- A fixed ramp on the back of a cabinet's left door jamb; the lock's tongue climbs it and draws the door in.
- Datum: the jamb's back face, level with the handle's spindle, which is 46 mm to the right of this part's centre line.
- The tongue is 20 wide and 64 long. It swings up from below and stops level with the spindle.
- It first meets the ramp at about 35 degrees of swing, 1.5 mm off the jamb, and must end 5 mm off it.
- Final push: 165 N on to the jamb.
- The jamb's back is flat from 41 mm left of the spindle. A switch's body begins 24 mm above the spindle's level; its roller hangs lower, from 51 mm left of the spindle outwards.
- Unpainted stainless jamb, outdoors. 200 a year.

The tongue must rise 3.5 mm before it comes level. A 5-degree ramp does this in 40 mm. That is shallower than the friction angle of dry steel, about 8 degrees, so the foam cannot drive the tongue back down, and climbing takes only about 165 x tan 13° = 38 N.

The part is 304 flat bar, 8 x 5 mm, sawn 58 mm long and welded to the jamb. The ramp is ground from 1.5 mm at the toe, 46 mm below the spindle's level, up to the full 5 mm. The last 18 mm are flat, so the locked tongue rests on a level face and not on the slope.

The upper end stops 12 mm above the spindle's level, which leaves 12 mm to the switch's body. At 8 mm wide, the bar passes the roller with 1 mm to spare.

The part in build123d (millimetres):

```python
"""Striker. Wedge on the back of the left jamb; y = 0 is level with the spindle."""

import math
from build123d import *

LATCH_T = 5
STRIKER_W = 8
STRIKER_ENDS = (-46, 12)
STRIKER_TOE = 1.5
STRIKER_RAMP = 5


def block(xs, ys, zs, mode=Mode.ADD):
    """A box between limits, in the part being built."""
    return add(Solid.make_box(*(abs(b - a) for a, b in (xs, ys, zs)), Plane((min(xs), min(ys), min(zs)))), mode=mode)


def ramp(lead, angle):
    """The corners of what grinding takes off an upper edge at the origin; the ramp rises toward +x."""
    return (0, 0), (0, -lead), (lead / math.tan(math.radians(angle)), 0)


with BuildPart() as striker:
    block((-STRIKER_W / 2, STRIKER_W / 2), STRIKER_ENDS, (0, LATCH_T))
    with BuildSketch(Plane.YZ), Locations((STRIKER_ENDS[0], LATCH_T)):
        Polygon(*ramp(LATCH_T - STRIKER_TOE, STRIKER_RAMP), align=None)
    extrude(amount=STRIKER_W, both=True, mode=Mode.SUBTRACT)

result = striker.part
```
